This rack carries the right edge of 26 wafers in a pod. Datum: wafer axis, midway between the shell's roof and floor, 166.5 over the pod's underside; x right, y back, z up, mm.

Wafers: 300 across, 1.26 N each, rim contact only; undersides at z -123.5 ±0.5, then every 10. The pod settles 0.1 to 0.45. The robot needs x below 125 up to y 90.

The door pushes each wafer 3.6 back with 3 N; it must leave its shelf and not rattle.

Shell, open in front: side wall at x 170.3 (y -70) to 168.9 (y 50), with a rail 5 proud at z -20, 1.8 thick at y -70, widening 0.52° a face. Roof and floor at z ±(143.5 - x²/3200 - y/95), with rails 1.8 thick, 5 proud, at x 150.2. Forks 2.6 wide at x 99, z ±90; M5 boss at x 90, y 146, z 0.

Washed at 70 °C; drains charge. 20,000 a year.

Twenty-six shelves, a back stop and the fixings come out of one mould that opens sideways. The material is conductive PC, so charge can pass to the shell.

- **Shelves:** they taper from 2 mm at the wall to 1.5 mm at the tip for that draw. Tips at x 132 leave the robot 7 mm to spare. Two pads on each, at y ±50, slope 0.6° up outward, so only the wafer's rim touches. The first stands at z -123.3, 0.2 mm high, to allow for settling.
- **Back stop:** a 45° wall, 1 mm clear of a resting wafer. The door's 3.6 mm push moves the rim 3.6 x cos 45° = 2.5 mm toward it. A ramp then lifts the wafer about 2 mm into a V groove.
- **Height:** one fin lies along the shell's rail for 116 mm, tilted 0.52° to match. A short fin below the rail stops the rack lifting.
- **Screw ear:** its slot is open toward the axis, so it needs no slide.

The model, in build123d:

```python
"""Rack right."""

from functools import cache
from math import radians, sqrt, tan
from build123d import *

DATUM = -1  # the feet of the load port's pins; this, WAFER_1, WAFER_ZS and BODY_Z are heights over the pod's underside
WAFER_D = 300
SLOTS = 26
PITCH = 10
WAFER_1 = DATUM + 44
SETTLE = 0.2  # the shelves stand so much high, and settle onto the standard's height once the pod is on its pins
WAFER_ZS = [WAFER_1 + SETTLE + k * PITCH for k in range(SLOTS)]
SHELF_T = 3
WALL, RIB, DRAFT, LONG_DRAFT, PLAY = 3, 2.2, 1, 0.6, 0.2
CLEAR_D = 5.3
SEAT_Y = -138.5
BODY_Z = WAFER_1 - SHELF_T / 2 + (SLOTS - 1) * PITCH / 2
MOUTH_X = 178.5
CREASE = (174, -83)
BACK = (171, 167)
SHELL_WALL, ROOF, CROWN_R = 3.5, 148.5, 1600
SLOT_X, TIP_X, RACK_Y, RACK_H, RACK_T, PAD_Y = 151.5, 132, (-70, 146), 130.5, 2.4, 50
TAIL_X = 99
FOOT_L = 20
FOOT_GAP = 0.6
RAIL_T = 1.8
RAIL_Z = -20
RAIL_DRAFT, FIN_REACH = 0.52, 12  # a rail's slope, and how far from its root a fin meets the rail
RACK_SCREW_X = 90
STOP_R, TEETH_Y = 153, 97
TOOTH = [(151, 0), (152.75, 2.5), (151, 7), (147, 8), (147, 9)]  # radius, and height over a shelf: ramp, V groove, tooth


def slope(angle):
    return tan(radians(angle))


def block(width, length, radius, height, taper=DRAFT):
    """A drafted block with round corners, width by length at its foot."""
    with BuildPart() as part:
        with BuildSketch():
            RectangleRounded(width, length, radius) if radius else Rectangle(width, length)
        extrude(amount=height)
        draft(part.faces().sort_by(Axis.Z)[1:-1], Plane.XY, taper)
    return part.part


def side_x(y):
    """The inside of the shell's side wall."""
    x_end, y_end = BACK if y > CREASE[1] else (MOUTH_X, SEAT_Y)
    return CREASE[0] - SHELL_WALL + (x_end - CREASE[0]) * (y - CREASE[1]) / (y_end - CREASE[1])


def ceiling(x, y):
    """The inside of roof and floor, from the body's middle."""
    return ROOF - SHELL_WALL - x * x / (2 * CROWN_R) - (y - SEAT_Y) * slope(LONG_DRAFT)


def rack_line(offset):
    """The rack's wall in plan, offset from its slot side; the slanted part carries the wafers' back stop."""
    stop = (STOP_R + offset) * sqrt(2)
    side, tail = SLOT_X + offset, TAIL_X - RACK_T / 2 + offset
    return [(side, RACK_Y[0]), (side, stop - side), (tail, stop - tail), (tail, RACK_Y[1])]


@cache
def make_rack_right():
    """Shelves, and a back stop that stays 1 clear of a wafer on its way in and out."""
    root, outward = rack_line(1), Rot(0, 90, 0)
    with BuildPart() as shelf:
        add(Pos(TIP_X, 10) * outward * block(1.5, 156, 0, 22, -0.8))
        rim = sqrt((WAFER_D / 2) ** 2 - (PAD_Y - 2) ** 2) - TIP_X
        with Locations(*[Pos(TIP_X, y) * outward for y in (-PAD_Y, PAD_Y)]):  # the wafer's rim lies on these pads
            add(block(SHELF_T - 2 * rim * slope(LONG_DRAFT), 4, 0, 22, -LONG_DRAFT))
        with BuildSketch():
            Polygon((TIP_X, -PAD_Y - 5), (TIP_X + 12, RACK_Y[0] + 3), *root[:2], (TIP_X, sum(root[1]) - TIP_X), align=None)
        extrude(amount=SHELF_T, both=True, mode=Mode.INTERSECT)
    with BuildPart() as fins:  # three bear on the shell's side wall; the middle one lies all along its rail, and a short one runs under it
        on_rail = Pos(0, RACK_Y[0], RAIL_Z + (RAIL_T + RIB) / 2 - FIN_REACH * slope(LONG_DRAFT)) * Rot(RAIL_DRAFT, 0, 0) * Pos(0, -RACK_Y[0])
        add([at * Pos(SLOT_X + 1, -10) * outward * block(RIB, 116, 0, 20, taper)
             for at, taper in ((Pos(0, 0, -110), DRAFT), (on_rail, LONG_DRAFT), (Pos(0, 0, 110), DRAFT))])
        add(Pos(SLOT_X + 1, RACK_Y[0] + FOOT_L / 2 + 1, RAIL_Z - (RAIL_T + RIB) / 2 - PLAY) * outward * block(RIB, FOOT_L - 2, 0, 20, LONG_DRAFT))
        with BuildSketch():
            Polygon((SLOT_X, -70), *[(side_x(y) - PLAY, y) for y in (-70, 50)], (SLOT_X, 50), align=None)
        extrude(amount=RACK_H, both=True, mode=Mode.INTERSECT)
    with BuildPart() as teeth:
        with BuildSketch(Plane.XZ.rotated((0, 0, 45))):
            line = [(r, z + h - BODY_Z) for z in WAFER_ZS for r, h in TOOTH]
            low, high = -RACK_H, line[-1][1] + 1
            Polygon((STOP_R + RACK_T, low), (STOP_R + RACK_T, high), (STOP_R, high), *line[::-1], (STOP_R, low), align=None)
        extrude(amount=30, both=True)
        with BuildSketch():
            tail = rack_line(0)[-1][0]
            Polygon((tail, TEETH_Y + 1), (TIP_X, TEETH_Y), (tail, RACK_Y[1]), align=None)
        extrude(amount=ROOF, both=True, mode=Mode.INTERSECT)
    with BuildPart() as rack:
        with BuildSketch():
            Polygon(*rack_line(RACK_T), *rack_line(0)[::-1], align=None)
        extrude(amount=RACK_H, both=True)
        with Locations((SLOT_X + RACK_T / 2, RACK_Y[0] + FOOT_L / 2)):
            Box(RACK_T, FOOT_L, 2 * ceiling(SLOT_X + RACK_T, RACK_Y[0] + FOOT_L) - 2 * FOOT_GAP)
        with Locations(*[(0, 0, z - SHELF_T / 2 - BODY_Z) for z in WAFER_ZS]):
            add(shelf.part)
        add([fins.part, teeth.part])
        with BuildSketch(Plane.XZ.offset(-RACK_Y[1])), Locations((RACK_SCREW_X, 0)):  # a forked ear for the screw
            Rectangle(2 * (TAIL_X - RACK_SCREW_X), 16)
            with Locations((-10, 0)):
                SlotCenterToCenter(20, CLEAR_D, mode=Mode.SUBTRACT)
        extrude(amount=WALL)
    return rack.part


result = make_rack_right()
```
